Staff give orders to our driverless truck at a small console on its tower. You design the housing; 200 a year, indoors, touched all day.

Datum: the centre of the flat mounting face, with depth measured outwards. A steel back plate closes the housing there. Its turned-up edges at top and bottom, 181 mm from the centre, have M4 threads at ±80 mm, 20 mm out.

The housing holds:
- a touch display with 282 × 198 mm glass, 11 mm thick, centred 34 mm above the datum. It is put in from behind and held by four 2.9 mm self-tapping screws at ±110 and ±107 mm from its own centre. Its front lies 86 mm out;
- five 22 mm push buttons in a row, 67 mm apart, 130 mm below the datum;
- two 22 mm data sockets in the right wall, 18 and 118 mm below the datum, 35 mm out.

Stay within 400 × 420 × 100 mm.

The housing has a raised frame, bosses and many openings, and hands touch it all day. Folded sheet would need several welded pieces for that. I mould it in ABS, as one shell with an open back.

It measures 330 × 368 mm and is 87 mm deep at the display's frame, which stands 6 mm over the face and puts the glass 1 mm below its rim. The wall is about 3 mm throughout. The sides have 1° of draft, so the shell leaves the mould straight.

The holes in the side walls, for the sockets and the M4 screws, would need slides in the mould. At this volume they are drilled afterwards.

Four bosses, 9 mm long with 2.2 mm holes, take the display's screws. They are under 7 mm thick, to limit sink marks on the face. Hollow corners have 1.5 mm radii and the bosses' roots 0.75 mm, against cracks.

The display's opening leaves 0.4 mm round the glass.

CAD program (FreeCAD, mm):

```python
"""Console."""

import math
import FreeCAD as App
import Part
from FreeCAD import Vector

CONSOLE = (330, 368, 81)
CONSOLE_WALL = 3
CONSOLE_DRAFT = 1
SCREEN, SCREEN_Z, BEZEL = (282, 198), 34, 6
CONSOLE_BLEND = CONSOLE_WALL / 2  # in the moulding's hollow corners; the bosses' roots have half of it
SCREEN_BOSS, SCREEN_SCREWS = 9, [(x, SCREEN_Z + z) for x in (-110, 110) for z in (-107, 107)]
BUTTONS, PORTS, PORT_DEPTH = [(67 * k, -130) for k in range(-2, 3)], (-18, -118), 35
CONSOLE_SCREWS, CONSOLE_SCREW_DEPTH = (-80, 80), 20
CLEAR = {3: 3.4, 4: 4.5, 5: 5.5, 6: 6.6, 8: 9, 10: 11, 12: 13.5, 16: 17.5, 20: 22}
PANEL_HOLE = 22.3


def sin(a):
    return math.sin(math.radians(a))


def cos(a):
    return math.cos(math.radians(a))


def tan(a):
    return math.tan(math.radians(a))


def rounded(w, h, r, z, y=0):
    """A level rectangle with rounded corners, its middle at (0, y, z)."""
    arcs = []
    for k, (sx, sy) in enumerate(((1, 1), (-1, 1), (-1, -1), (1, -1))):
        centre = Vector(sx * (w / 2 - r), y + sy * (h / 2 - r), z)
        arcs.append(Part.makeCircle(r, centre, Vector(0, 0, 1), 90 * k, 90 * k + 90))
    edges = []
    for arc, after in zip(arcs, arcs[1:] + arcs[:1]):
        edges += [arc, Part.makeLine(arc.Vertexes[-1].Point, after.Vertexes[0].Point)]
    return Part.Wire(edges)


def level_edges(shape, z):
    """The edges that lie at height z."""
    return [e for e in shape.Edges if all(abs(v.Z - z) < 1e-4 for v in e.Vertexes)]


def turned(profile):
    """Revolves (radius, z) corners about z."""
    points = [Vector(r, 0, z) for r, z in profile]
    face = Part.Face(Part.makePolygon(points + points[:1]))
    return face.revolve(Vector(0, 0, 0), Vector(0, 0, 1), 360)


def console_wall(way, along, depth):
    """A point on one of the console's leaning walls, and the direction out of it."""
    half = CONSOLE[0 if way[0] else 1] / 2 - depth * tan(CONSOLE_DRAFT)
    at = Vector(way[0] * half, along, depth) if way[0] else Vector(along, way[1] * half, depth)
    return at, Vector(way[0] * cos(CONSOLE_DRAFT), way[1] * cos(CONSOLE_DRAFT), sin(CONSOLE_DRAFT))


CONSOLE_PORTS = [console_wall((1, 0), v, PORT_DEPTH) for v in PORTS]
CONSOLE_FIXINGS = [console_wall((0, s), x, CONSOLE_SCREW_DEPTH) for s in (1, -1) for x in CONSOLE_SCREWS]


def console_body(wall=0):
    """Open back on z = 0, face up; with wall, the room inside it."""
    (w, h, d), (sw, sh) = CONSOLE, SCREEN
    top = d - wall
    bevel = 5 - 0.6 * wall
    shoulder = top - bevel * cos(CONSOLE_DRAFT)
    sections = [
        (0, wall),
        (shoulder, wall + shoulder * tan(CONSOLE_DRAFT)),
        (top, wall + top * tan(CONSOLE_DRAFT) + bevel),
    ]
    body = Part.makeLoft([rounded(w - 2 * inset, h - 2 * inset, 26 - inset, z) for z, inset in sections], True, True)
    if wall:
        body = body.makeFillet(CONSOLE_BLEND, level_edges(body, shoulder) + level_edges(body, top))

    # raised surround of the screen
    rw, rh = sw + 30 - wall, sh + 44 - wall
    lean = BEZEL * tan(30)
    surround = Part.makeLoft([
        rounded(rw, rh, 14, top, SCREEN_Z),
        rounded(rw - 2 * lean, rh - 2 * lean, 14 - lean, top + BEZEL, SCREEN_Z),
    ], True, True)
    body = body.fuse(surround).removeSplitter()
    root = [e for e in level_edges(body, top)
            if abs(e.CenterOfMass.x) < rw / 2 + 1 and abs(e.CenterOfMass.y - SCREEN_Z) < rh / 2 + 1]
    crest = level_edges(body, top + BEZEL) if wall else []
    return body.makeFillet(CONSOLE_BLEND, root + crest)


def console_shell():
    under = CONSOLE[2] + BEZEL - CONSOLE_WALL
    shell = console_body().cut(console_body(CONSOLE_WALL))
    window = Part.Face(rounded(SCREEN[0] + 0.8, SCREEN[1] + 0.8, 3, under - 1, SCREEN_Z))
    shell = shell.cut(window.extrude(Vector(0, 0, CONSOLE_WALL + 1)))

    boss = turned([(1.1, 1), (5, 1), (5, 0), (3.4, 0), (3.2, -SCREEN_BOSS), (1.1, -SCREEN_BOSS)])
    root = [e for e in level_edges(boss, 0) if isinstance(e.Curve, Part.Circle) and abs(e.Curve.Radius - 3.4) < 1e-4]
    boss = boss.makeFillet(CONSOLE_BLEND / 2, root)
    shell = shell.multiFuse([boss.translated(Vector(x, y, under)) for x, y in SCREEN_SCREWS]).removeSplitter()

    return shell.cut([Part.makeCylinder(PANEL_HOLE / 2, 1000, Vector(x, y, -500)) for x, y in BUTTONS])


console = console_shell()
for d, places in ((PANEL_HOLE, CONSOLE_PORTS), (CLEAR[4], CONSOLE_FIXINGS)):
    for at, out in places:
        console = console.cut(Part.makeCylinder(d / 2, 6, at - out * 5, out))

result = console.removeSplitter()
Part.show(result)
```
